This part holds a robot's rear axle down on its suspension arm. The axle housing lies across the tops of two 25 mm square tubes. At each tube it has a 44 mm square seat wrapped in a rubber sleeve with 4 mm walls, which should be squeezed by 0.5 mm on every side.

Measured from the tube's top face, the axle's centre is 25.5 mm up. The tube has two sleeved 8.4 mm holes running straight down through it, 48 mm ahead of the axle's centre and 48 mm behind.

The worst load comes when one wheel drops off a kerb: 3 kN at the tyre becomes 3.8 kN upward at the nearer clamp. The part is exposed to spray and stones. Two per robot, 60 a year.

The rubber fixes the inside: 44 + 2 x 3.5 = 51 mm square. A top hat folded from one strip gives that on three sides, and the tube closes the fourth. The strip is S235, 5 mm thick and as wide as the tube, laser cut and bent with a 6 mm inside radius. The bolt holes are drilled after folding, so bend scatter doesn't move them. Then the part is painted black all over, holes included, because bare S235 would rust in the spray.

Each foot runs 13 mm past its M8 bolt, and the bolt head sits clear of the bend.

The feet are the weak place. Each carries 1.9 kN, 13.5 mm from the bolt head's edge to the middle of the wall. With no help from the wall that is 1,900 x 13.5 / 104 mm³ = 247 MPa, just over yield. The wall, held by the rubber, resists turning and can take up to half of it. I'd proof-load the first pair before release.

CAD program (CadQuery, mm):

```python
"""Axle clamp."""

import cadquery as cq

SIDES = (-1, 1)  # left, right
CLEAR = {3: 3.4, 4: 4.5, 5: 5.5, 6: 6.6, 8: 8.4, 10: 10.5, 12: 12.3}  # clearance holes, by thread
TYRE_R = 165
AXLE_Z = TYRE_R
ARM_TUBE = 25
ARM_Z = 127
CLAMP_W = 25
CLAMP_T = 5
CLAMP_R = 6
CLAMP_BOLT_Y = 48
CLAMP_H = 2 * (AXLE_Z - ARM_Z) - ARM_TUBE

half, end = CLAMP_H / 2, CLAMP_BOLT_Y + 13
outer, top = half + CLAMP_T, CLAMP_H + CLAMP_T

clamp = (
    cq.Workplane("YZ")
    .polyline([
        (-end, 0), (-half, 0), (-half, CLAMP_H), (half, CLAMP_H), (half, 0), (end, 0),
        (end, CLAMP_T), (outer, CLAMP_T), (outer, top), (-outer, top), (-outer, CLAMP_T), (-end, CLAMP_T),
    ])
    .close()
    .extrude(CLAMP_W / 2, both=True)
)

# inside of the bends
clamp = (
    clamp.edges("|X")
    .filter(lambda e: abs(e.Center().y) < end - 1 and CLAMP_T - 1 < e.Center().z < CLAMP_H + 1)
    .fillet(CLAMP_R)
)

# outside of the bends
clamp = (
    clamp.edges("|X")
    .edges("<Z or >Z")
    .filter(lambda e: abs(e.Center().y) < end - 1)
    .fillet(CLAMP_R + CLAMP_T)
)

# bolt holes
clamp = (
    clamp.copyWorkplane(cq.Workplane("XY"))
    .pushPoints([(0, s * CLAMP_BOLT_Y) for s in SIDES])
    .circle(CLEAR[8] / 2)
    .cutBlind(CLAMP_T)
)

result = clamp
```
